- End fitting of a drone's detachable left wing, bonded to a foam panel (chord 286 mm, 12% thick). 2,000 a year.
- Datum: root plane, a line 1 mm behind the leading edge, ground.
- Joiner tubes slide in through it: 12 mm diameter at 75 aft, 147 up; 8 mm at 204 aft, 136 up. Inside the wing they run in bonded spars of 14 and 10 mm outside diameter, which start 1.6 mm outboard.
- Electrical plug: 26 x 8 mm body at 125 aft, 143 up; two 2.2 mm tapping screws 36 mm apart, its ears 6 mm outboard.
- Latch rocker, 10 mm wide, 42 aft. It turns on a 2 x 18 mm steel pin, 6 mm outboard and 9 mm above the wing's underside, and its hook reaches inboard through this part.
- Latch spring: 5.6 mm outside, 0.8 mm wire, 15 mm above the underside, pushing outboard from 1.6 mm with 11 N.
- Pull on the latch: 60 N (a 1 kg panel at 6 g).
- Knocked about in cars.

Tubes, plug and latch must all line up at one face, so one injection-moulded nylon part carries them. Nylon is tough enough for knocks on an exposed edge.

- A 1.6 mm plate closes the root as far as 224 mm aft; behind it the foam itself comes to the root plane. A 1.3 mm skirt reaches 18 mm outboard, 16 mm of it over the foam, and spreads the load over a wide glue area. Two 3 mm holes in its top let glue in.
- Collars hold the spars, which butt against the plate. The plate's own holes are 0.4 mm larger than the joiners, so the joiners bear on the spars and not on this part.
- Bosses set the plug's ears 6 mm out, with 1.7 mm pilot holes.
- Two cheeks carry the latch pin. Open saddles take the panel's pull: 60 N over 2 x 1.7 x 2 mm is 9 MPa. Small bridges arch over the pin's ends and hold it against the spring, so it slides in from the side and needs no press fit.
- A 3.6 mm spigot centres the spring.

The model, in CadQuery:

```python
"""Wing rib left."""

import math
import cadquery as cq

GLUE = 0.1  # bond line
ROOT = (1, -285, 141, 124)  # nose x, tail x, nose z, tail z
CLARK_Y = ((0.16, 0.30, 0.23, 0.23), (0.14, 0.02, 0.06, 0.04))  # Bernstein weights of the upper and lower surface
TRAILING_EDGE = 2.6
WIRE_X, WIRE_Z = -125, 143
SPARS = ((-75, 147, 14, 12), (-204, 136, 10, 8))  # x, z, spar diameter, joiner diameter
PLATE, SHELL = 1.6, 1.3
RIB_END = -224
SKIRT = 18
GLUE_HOLES = (-45, -171)
GLUE_HOLE_D = 3
GLUE_HOLE_Y = 4.5
CATCH_X, CATCH_TILT = -42, 3
CATCH_W = 10
CATCH_PIVOT = (6, -9)
PIN_D = 2
PIN_L = 18
PIN_PLAY, BRIDGE_X, SHUT_OFF = 0.04, 7.1, 3  # outside BRIDGE_X each cheek arches over the pin, against the spring
CATCH_BEAM = -8.3
SPRING_Z = -15
SPRING_D = 5.6
SPRING_WIRE = 0.8
PLUG_W, PLUG_EARS = 26, 36
PLUG_H = 8
PLUG_BOSS = 6
SMALL_PILOT = 1.7


def tan(degrees):
    return math.tan(math.radians(degrees))


def rod(a, b, d, d_end=None):
    """A cylinder or cone from a to b."""
    a = cq.Vector(*a)
    way = cq.Vector(*b) - a
    if d_end:
        return cq.Solid.makeCone(d / 2, d_end / 2, way.Length, a, way)
    return cq.Solid.makeCylinder(d / 2, way.Length, a, way)


def side_pocket(x0, x1, z0, z1, floor, mouth, draft):
    """A prism along y that has the rectangle at its floor and widens toward its mouth."""
    deep = floor - mouth
    grow = 2 * deep * tan(draft)
    return (
        cq.Workplane("XZ", origin=((x0 + x1) / 2, floor, (z0 + z1) / 2))
        .rect(x1 - x0, z1 - z0)
        .workplane(offset=deep)
        .rect(x1 - x0 + grow, z1 - z0 + grow)
        .loft(ruled=True)
    )


def foil_z(x, side):
    """Height of an aerofoil's upper (1) or lower (-1) surface."""
    nose, tail, nose_z, tail_z = ROOT
    t = max((nose - x) / (nose - tail), 0)
    weight = sum(w * math.comb(3, i) * t ** i * (1 - t) ** (3 - i) for i, w in enumerate(CLARK_Y[side < 0]))
    return nose_z + (tail_z - nose_z) * t + side * (weight * math.sqrt(t) * (1 - t) * (nose - tail) + TRAILING_EDGE * t / 2)


def foil_point(y, u, upto):
    """u runs from -1 at the lower trailing edge round the nose to 1."""
    x = ROOT[0] + (ROOT[1] - ROOT[0]) * upto * u * u
    return cq.Vector(x, y, foil_z(x, 1 if u > 0 else -1))


def aerofoil(y, grow, upto):
    points = []
    for k in range(-12, 13):
        along = foil_point(y, k / 12 + 1e-3, upto) - foil_point(y, k / 12 - 1e-3, upto)
        points.append(foil_point(y, k / 12, upto) + cq.Vector(along.z, 0, -along.x).normalized() * grow)
    return cq.Wire.assembleEdges([
        cq.Edge.makeSpline(points, parameters=list(range(25))),
        cq.Edge.makeLine(points[-1], points[0]),
    ])


def pin_seat(x0, x1, mouth):
    """A half-round seat for the catch's pin, open along y as far as its mouth."""
    (y, z), r = CATCH_PIVOT, (PIN_D + PIN_PLAY) / 2
    way, wide = math.copysign(1, mouth - y), r + abs(mouth - y) * tan(SHUT_OFF)
    return (
        cq.Workplane("YZ", origin=(x0, 0, 0))
        .moveTo(y, z - r)
        .threePointArc((y - way * r, z), (y, z + r))
        .lineTo(mouth, z + wide)
        .lineTo(mouth, z - wide)
        .close()
        .extrude(x1 - x0)
    )


# On the skin at the root: y outboard, z out of the panel
catch_frame = cq.Location((CATCH_X, 0, foil_z(CATCH_X, -1)), (0, 1, 0), 180 - CATCH_TILT)

bosses, holes = [], []

# Screw bosses for the plug, and the holes for it
for s in (-1, 1):
    x = WIRE_X + s * PLUG_EARS / 2
    bosses.append(rod((x, 1, WIRE_Z), (x, PLUG_BOSS, WIRE_Z), 5, 4.8))
    holes.append(rod((x, -1, WIRE_Z), (x, PLUG_BOSS + 1, WIRE_Z), SMALL_PILOT))

# Keyed by one rounded end
holes.append(
    cq.Workplane("XZ", origin=(WIRE_X, 3, WIRE_Z))
    .rect(PLUG_W + 0.6, PLUG_H + 0.6)
    .extrude(6)
    .edges("|Y and >X")
    .fillet(3.3)
)

# Collars for the spars
for x, z, d, tube_d in SPARS:
    bosses.append(rod((x, 1, z), (x, 8, z), d + 2 * SHELL + 0.3, d + 2 * SHELL))
    holes.append(rod((x, PLATE, z), (x, 9, z), d + GLUE, d + 0.3))
    holes.append(rod((x, -1, z), (x, 3, z), tube_d + 0.4))

# Cheeks for the catch, and a peg for its spring
y, z = CATCH_PIVOT
for a, b in ((CATCH_W / 2 + 0.4, PIN_L / 2 - 0.2), (0.2 - PIN_L / 2, -CATCH_W / 2 - 0.4)):
    cheek = side_pocket(a, b, z - 3.5, z + 3.5, y + 3.5, 1, 1)
    bosses.append(cheek.val().moved(catch_frame))
peg = rod((0, 1, SPRING_Z), (0, PLATE + 1.8, SPRING_Z), SPRING_D - 2 * SPRING_WIRE - 0.4)
bosses.append(peg.moved(catch_frame))

# The pin slides in from the side, over the cheeks' saddles and under their bridges; a drop of glue keeps it from walking
holes.append(pin_seat(-BRIDGE_X, BRIDGE_X, y + 5).val().moved(catch_frame))
catch_window = (
    cq.Workplane("XY")
    .box(CATCH_W + 0.8, 4, -4.15 - CATCH_BEAM, centered=(True, False, False))
    .translate((0, -1, CATCH_BEAM))
)
holes.append(catch_window.val().moved(catch_frame))

# Through the rib's plate, under the bridges over both ends of the catch's pin
for a, b in ((BRIDGE_X, PIN_L / 2), (-PIN_L / 2, -BRIDGE_X)):
    side = side_pocket(a, b, z - PIN_D, z + PIN_D, y + PIN_D, -1, SHUT_OFF)
    window = pin_seat(-PIN_L, PIN_L, -2).intersect(side)
    holes.append(window.val().moved(catch_frame))

# Drilled through the skirt, for glue
for x in GLUE_HOLES:
    top = foil_z(x, 1) + 1
    holes.append(rod((x, GLUE_HOLE_Y, top), (x, GLUE_HOLE_Y, top - 3.5), GLUE_HOLE_D))

# A plate with a skirt round the panel's root
room = cq.Workplane(obj=cq.Solid.makeLoft(
    [aerofoil(PLATE, -SHELL, 0.9), aerofoil(22, 0.3 - SHELL, 0.9)], True))
for boss in bosses:
    room = room.cut(boss)

extent = (
    cq.Workplane("XY")
    .box(30 - (RIB_END + 0.3), SKIRT + 1, 240, centered=False)
    .translate((RIB_END + 0.3, -1, 0))
)
rib = (
    cq.Workplane(obj=cq.Solid.makeLoft([aerofoil(0, 0, 0.86), aerofoil(20, 0.3, 0.86)], True))
    .intersect(extent)
    .cut(room)
)
for hole in holes:
    rib = rib.cut(hole)

result = rib
```
